Root fitting of a drone's folding arm: it grips the arm tube and swings down 90°. Datum: the fixed block's upright stop face at the arm's axis; mm outward and up.
- Tube: 35 mm outside, rising 6°, its end 8 out; clocked by a 3 mm dowel. Leads of 4 mm pass into it.
- Pivot: 6 mm pin at 8 out, 26 down, in two 8 mm bushes, each 8 long. The fork leaves 18 mm between friction linings of 14 mm outside.
- Up: bear on the stop face only above 12 up.
- Folded: meet the block's downward tongue, which continues the stop face, 15 to 18 below the pivot.
- Latch: a 9 mm wide lever on a 4 mm pin at 13 out, 33 up, swinging 15° between stops. Its 6.5 mm spring stands 17 beyond the pin.
- Load: 80 N up, 380 out.
- Outdoors; 180 a year.

80 N at 380 mm makes about 30 N·m at the pivot. The stop pad lies 16 to 22 mm above the axis, so 42 to 48 mm above the pivot, and carries 30/0.045 = about 670 N. Below the pad the face is relieved by 0.5 mm, which keeps contact high where the lever is longest, and the rim of the lead hole in one plane.

Several accurate faces and bores in one piece call for milling, from 6061-T6, anodised against weather.

The bore is 35.15 mm and holds 49 mm of tube, of which it grips the outer 32 mm, where it is slit. Its wall is 1.9 mm, thin enough to close when two M4 screws draw the slit lugs together. An 18 mm wide strip along the barrel forms knuckle, lugs and latch ears in one profile. Its 4 mm blend into the barrel starts 7.1 mm above the pin's centre, just clear of the linings; a 6.2 mm blend would start at 6 mm, under their rims, and lift them there by 0.09 mm. The knuckle's heel becomes the stop for the folded arm. On top, a 9.4 mm slot guides the lever, its floor stops the lever both ways, and a 7 mm pocket holds the spring. A 28 mm hole lets the leads through. The leads bend over one of its edges each time the arm folds, and a sharp edge can cut their insulation, so both edges are rounded by 1 mm.

The model, in FreeCAD:

```python
"""Hinge sleeve, drawn with the tube level along x: turned 6 degrees from the brief's datum, about the same origin."""

import math
import FreeCAD as App
import Part
from FreeCAD import Vector

CLEAR = {3: 3.4, 4: 4.5}  # clearance holes, ISO 273
DOWEL_PRESS = 0.02  # holes for m6 dowels are reamed this much under size
TUBE_PLAY = 0.15  # a milled seat over a drawn tube; the pinch screws take it up
DIHEDRAL = 6
PIVOT = (8, -26)
EAR_R = 7
HEEL = (15, 18)  # its pad meets the tongue so far from the pivot
STOP_FACE = (16, 0.5)  # the sleeve bears on the block above this height, and stands back so far below it, all round the lead hole
STRIP_W = 18  # knuckle, pinch lugs and lever ears of the sleeve
BUSH = (6, 8, 8)  # bore, outside, length
TUBE_D = 35
TUBE_SEAT = TUBE_D + TUBE_PLAY
SLEEVE_D = 39
SLEEVE_L = 57
SLEEVE_FLOOR = 8
SLEEVE_WAY = 28
WAY_ROUND = 1  # on both edges of the lead hole; the leads bend over one as the arm folds
SLEEVE_ROOT = 4  # blend between barrel and strip; it clears the friction linings
SLEEVE_RIDGE = 21.5
LUG_BLEND = 3.2
PINCH_X = (33, 50.5)
PINCH_Z = -25
PINCH_R = 5.5
SLIT = 1.5
SAW_D = 50
SLIT_START = (38, -39)  # centre of the slitting saw at the slit's closed end
KEY_X = 49  # dowel that clocks the tube
KEY_D = 3
LATCH = (13, 33)
LATCH_PIN = 4
LATCH_EAR = 11
LEVER_GAP = 9.4
SPRING_X = 17  # from the latch pin
SPRING_SEAT = (7, 2.5, 4)  # diameter, depth in the sleeve and in the lever


def sin(degrees):
    return math.sin(math.radians(degrees))


def cos(degrees):
    return math.cos(math.radians(degrees))


def turned_by(point, degrees):
    return (point[0] * cos(degrees) - point[1] * sin(degrees), point[0] * sin(degrees) + point[1] * cos(degrees))


def on_arm(x, z):
    """A point of the level hinge block, seen from the rising arm."""
    return turned_by((x, z), -DIHEDRAL)


def rod(d, a, b):
    """A cylinder from a to b."""
    way = Vector(*b) - Vector(*a)
    return Part.makeCylinder(d / 2, way.Length, Vector(*a), way)


def face_of(corners):
    """A face from corners, each one point or the three points of an arc, joined by straight lines."""
    edges = []
    for a, b in zip(corners, corners[1:] + corners[:1]):
        if len(a) == 3:
            edges.append(Part.Arc(*a).toShape())
        if (a[-1] - b[0]).Length > 1e-6:
            edges.append(Part.LineSegment(a[-1], b[0]).toShape())
    return Part.Face(Part.Wire(edges))


def belted(circles):
    """The outline that runs anticlockwise round circles (x, z, r) on their tangents; a negative r is a hollow corner."""
    normals = []
    for (x0, z0, r0), (x1, z1, r1) in zip(circles, circles[1:] + circles[:1]):
        normals.append(math.degrees(math.atan2(z1 - z0, x1 - x0) - math.acos((r0 - r1) / math.hypot(x1 - x0, z1 - z0))))
    corners = []
    for (x, z, r), start, end in zip(circles, normals[-1:] + normals[:-1], normals):
        sweep = (end - start) % 360 if r > 0 else -((start - end) % 360)
        corners.append([Vector(x + r * cos(start + sweep * f), 0, z + r * sin(start + sweep * f)) for f in ((0, 0.5, 1) if r else (0,))])
    return face_of(corners)


def barrel_section(radius, width, low, high, blend):
    """A round barrel with a blended strip that reaches from low to high along z."""
    w, z = width / 2, math.sqrt((radius + blend) ** 2 - (width / 2 + blend) ** 2)
    angle = math.degrees(math.atan2(z, w + blend))

    def root(side, up):
        """The blend's arc, from the barrel to the strip."""
        points = [(radius * cos(angle), radius * sin(angle)),
                  (w + blend - blend * cos(angle / 2), z - blend * sin(angle / 2)),
                  (w, z)]
        return [Vector(0, side * p, up * q) for p, q in points]

    right_top, left_top, left_low, right_low = root(1, 1), root(-1, 1), root(-1, -1), root(1, -1)
    return face_of([
        [right_low[0], Vector(0, radius, 0), right_top[0]],
        right_top,
        [Vector(0, w, high)],
        [Vector(0, -w, high)],
        left_top[::-1],
        [left_top[0], Vector(0, -radius, 0), left_low[0]],
        left_low,
        [Vector(0, -w, low)],
        [Vector(0, w, low)],
        right_low[::-1],
    ])


ARM_PIVOT, ARM_LATCH = on_arm(*PIVOT), on_arm(*LATCH)
SPRING_FOOT = (ARM_LATCH[0] + SPRING_X, 0, SLEEVE_RIDGE - SPRING_SEAT[1])


def sleeve_side():
    """The sleeve from the side: knuckle with its heel, two pinch lugs, ridge, the lever's ears and the relieved stop face."""
    heel, rail, (bears, back) = PIVOT[1] - PIVOT[0], -21 - LUG_BLEND, STOP_FACE
    return belted([(*ARM_PIVOT, EAR_R), (*on_arm(PIVOT[0] + HEEL[0], heel), 0), (*on_arm(PIVOT[0] + HEEL[1], heel + 1.5), 1.5), (PINCH_X[0] - 5.5, PINCH_Z - 8, -LUG_BLEND),
                   (PINCH_X[0], PINCH_Z, PINCH_R), (sum(PINCH_X) / 2, rail, -LUG_BLEND), (PINCH_X[1], PINCH_Z, PINCH_R), (SLEEVE_L, -21, 0), (SLEEVE_L, SLEEVE_RIDGE, 0),
                   (ARM_LATCH[0] + 14, SLEEVE_RIDGE + LUG_BLEND, -LUG_BLEND), (*ARM_LATCH, LATCH_EAR), (*on_arm(0, 22), 0), (*on_arm(0, bears), 0), (*on_arm(back, bears), 0), (*on_arm(back, -21), 0)])


w = STRIP_W / 2
section = barrel_section(SLEEVE_D / 2, STRIP_W, -38, 45, SLEEVE_ROOT)
sleeve = section.translated(Vector(-5, 0, 0)).extrude(Vector(SLEEVE_L + 5, 0, 0))
side = sleeve_side().translated(Vector(0, SLEEVE_D, 0)).extrude(Vector(0, -2 * SLEEVE_D, 0))
sleeve = sleeve.common(side).removeSplitter()

sleeve = sleeve.cut(rod(TUBE_SEAT, (SLEEVE_FLOOR, 0, 0), (SLEEVE_L, 0, 0)))
mouth = [e for e in sleeve.Edges
         if isinstance(e.Curve, Part.Circle) and abs(e.Curve.Radius - TUBE_SEAT / 2) < 0.01 and abs(e.CenterOfMass.x - SLEEVE_L) < 0.01]
sleeve = sleeve.makeChamfer(0.5, mouth)

sleeve = sleeve.cut(rod(SLEEVE_WAY, (-5, 0, 0), (SLEEVE_FLOOR, 0, 0)))
way_edges = [e for e in sleeve.Edges
             if not isinstance(e.Curve, Part.Line) and abs(math.hypot(e.Vertexes[0].Y, e.Vertexes[0].Z) - SLEEVE_WAY / 2) < 0.01]
sleeve = sleeve.makeFillet(WAY_ROUND, way_edges)

gap = Part.makeBox(SLEEVE_L + 5, LEVER_GAP, 50 - SLEEVE_RIDGE, Vector(-5, -LEVER_GAP / 2, SLEEVE_RIDGE))
sleeve = sleeve.cut(gap).removeSplitter()

sleeve = sleeve.cut(rod(BUSH[1], (ARM_PIVOT[0], -w, ARM_PIVOT[1]), (ARM_PIVOT[0], w, ARM_PIVOT[1])))
sleeve = sleeve.cut(rod(LATCH_PIN - DOWEL_PRESS, (ARM_LATCH[0], -w, ARM_LATCH[1]), (ARM_LATCH[0], w, ARM_LATCH[1])))
for x in PINCH_X:
    sleeve = sleeve.cut(rod(CLEAR[4], (x, w, PINCH_Z), (x, 0, PINCH_Z)))
    sleeve = sleeve.cut(rod(4, (x, 0, PINCH_Z), (x, -w, PINCH_Z)))

saw_x, saw_z = SLIT_START
saw_r = SAW_D / 2
slit = face_of([
    [Vector(saw_x, SLIT / 2, saw_z + saw_r), Vector(saw_x - saw_r, SLIT / 2, saw_z), Vector(saw_x, SLIT / 2, saw_z - saw_r)],
    [Vector(saw_x + 30, SLIT / 2, saw_z - saw_r)],
    [Vector(saw_x + 30, SLIT / 2, saw_z + saw_r)],
]).extrude(Vector(0, -SLIT, 0))
sleeve = sleeve.cut(slit)

sleeve = sleeve.cut(rod(SPRING_SEAT[0], SPRING_FOOT, (SPRING_FOOT[0], 0, SLEEVE_RIDGE)))
sleeve = sleeve.cut(rod(KEY_D - DOWEL_PRESS, (KEY_X, 0, 0), (KEY_X, 0, SLEEVE_RIDGE)))

result = sleeve.removeSplitter()
Part.show(result)
```
